- Keeps fingers and dust out of a small belt drive that sticks out from the side of a machine.
- It goes over an aluminium plate 69.4 mm wide, 138 mm long and 8 mm thick, which lies on the machine's flat side. The plate carries the motor.
- Datum: the machine's side face, the plate's centre line and the plate's top edge.
- The top edge has two M3 threads, ±24 mm from the centre line and 4 mm out from the side face.
- The tallest moving piece is a shaft end, 33.5 mm out from the side face. The widest is a pulley 50 mm across, on the centre line.
- The cover moves with the plate when the belt is tensioned.
- A hand may push on it with 50 N; it must not touch the drive.
- It comes off for belt service. 400 a year.

A plain box does the job: 72 x 145 x 45 mm outside, folded from 1 mm DC01 with gaps of 0.2 mm at the corners. It slips over the plate with 0.3 mm to spare on each long side, so the plate locates it.

Two screws through the top wall hold it. They can be reached from above, and no screw has to pass near the belt.

The depth of 45 mm brings the rim back to the machine's side. It leaves 44 - 33.5 = 10.5 mm between the shaft's end and the front. A 50 N push in the middle of the front dents it by less than 0.3 mm, so 1 mm sheet is enough. The pulley has 10 mm of air on each side.

The box is small enough to tumble before powder coating, which clears the cut edges.

The model, in build123d:

```python
"""Reducer cover, drawn lying on its front: the front's outer face is on z = 0 and the machine's side face at z = 45.
The plate's centre line is at x = 0, its top edge at y = 71.5."""

from build123d import *

COVER = (72, 145, 45)
COVER_T = 1
REDUCER_T = 8
COVER_SCREW_PITCH = 48
UP = (0, 0, 1)
FRONT = (1, 0, 0)
FAR = (0, 1, 0)
UNDER = (Align.CENTER, Align.CENTER, Align.MAX)
CLEAR = {3: 3.4, 4: 4.5, 5: 5.5, 6: 6.6}


def at(x, y, z, way=UP, x_way=None):
    """A place whose z axis points the given way."""
    return Plane((x, y, z), x_dir=x_way or (FAR if abs(way[0]) == 1 else FRONT), z_dir=way).location


def grid(dx, dy, centre=(0, 0)):
    """The corners of a hole pattern: four, or two if one pitch is 0."""
    return sorted({(centre[0] + i * dx / 2, centre[1] + k * dy / 2) for i in (-1, 1) for k in (-1, 1)})


def on_y(points, y, way=FAR):
    return [at(x, y, z, way) for x, z in points]


def block(x0, x1, y0, y1, z0, z1, mode=Mode.ADD):
    with Locations(((x0 + x1) / 2, (y0 + y1) / 2, (z0 + z1) / 2)):
        Box(abs(x1 - x0), abs(y1 - y0), abs(z1 - z0), mode=mode)


def holes(places, d, depth):
    with Locations(*places):
        Cylinder(d / 2, depth, align=UNDER, mode=Mode.SUBTRACT)


def polygon(points, mode=Mode.ADD):
    turning = sum(a[0] * b[1] - b[0] * a[1] for a, b in zip(points, [*points[1:], points[0]]))
    Polygon(*(points if turning > 0 else points[::-1]), align=None, mode=mode)


def folded(points, t):
    """Section of bent sheet. The points run along one face, the metal lies on their left; inside radius t."""
    ways = [(Vector(b) - Vector(a)).normalized() for a, b in zip(points, points[1:])]
    lefts = [Vector(-w.Y, w.X) for w in ways]
    backs = [tuple(Vector(p) + (m + n) * t / (1 + m.dot(n)))[:2] for p, m, n in zip(points, [lefts[0], *lefts], [*lefts, lefts[-1]])]
    with BuildSketch() as section:
        polygon([*points, *backs[::-1]])
        for k in range(1, len(points) - 1):
            outer, inner = (points[k], backs[k]) if ways[k - 1].cross(ways[k]).Z > 0 else (backs[k], points[k])
            fillet(section.vertices().sort_by_distance((*inner, 0))[0], t)
            fillet(section.vertices().sort_by_distance((*outer, 0))[0], 2 * t)
    return section.sketch


def bent_along_y(points, t, y0, y1):
    extrude(Plane.XZ.offset(-y0) * folded(points, t), amount=y1 - y0, dir=FAR)


def bent_along_x(points, t, x0, x1):
    extrude(Plane.YZ.offset(x0) * folded(points, t), amount=x1 - x0, dir=FRONT)


def pan(length, width, depth, t, open_side=False):
    """A folded box with its floor on z = 0 and corner gaps of 0.2; open_side leaves out the wall at -y."""
    x, y = length / 2, width / 2
    bent_along_y([(-x, depth), (-x, 0), (x, 0), (x, depth)], t, -y if open_side else 2 * t - y, y - 2 * t)
    bent_along_x([(-y, depth), (-y, 0), (y, 0), (y, depth)][open_side:], t, 2 * t - x, x - 2 * t)
    for side in (-1, 1):
        block(side * x, side * (x - t), -y if open_side else t + 0.2 - y, y - t - 0.2, 2 * t, depth)
        if side > 0 or not open_side:
            block(t / 2 - x, x - t / 2, side * y, side * (y - t), 2 * t, depth)


with BuildPart() as cover:
    pan(*COVER, COVER_T)
    holes(on_y(grid(COVER_SCREW_PITCH, 0, (0, COVER[2] - REDUCER_T / 2)), COVER[1] / 2), CLEAR[3], COVER_T)

result = cover.part
```
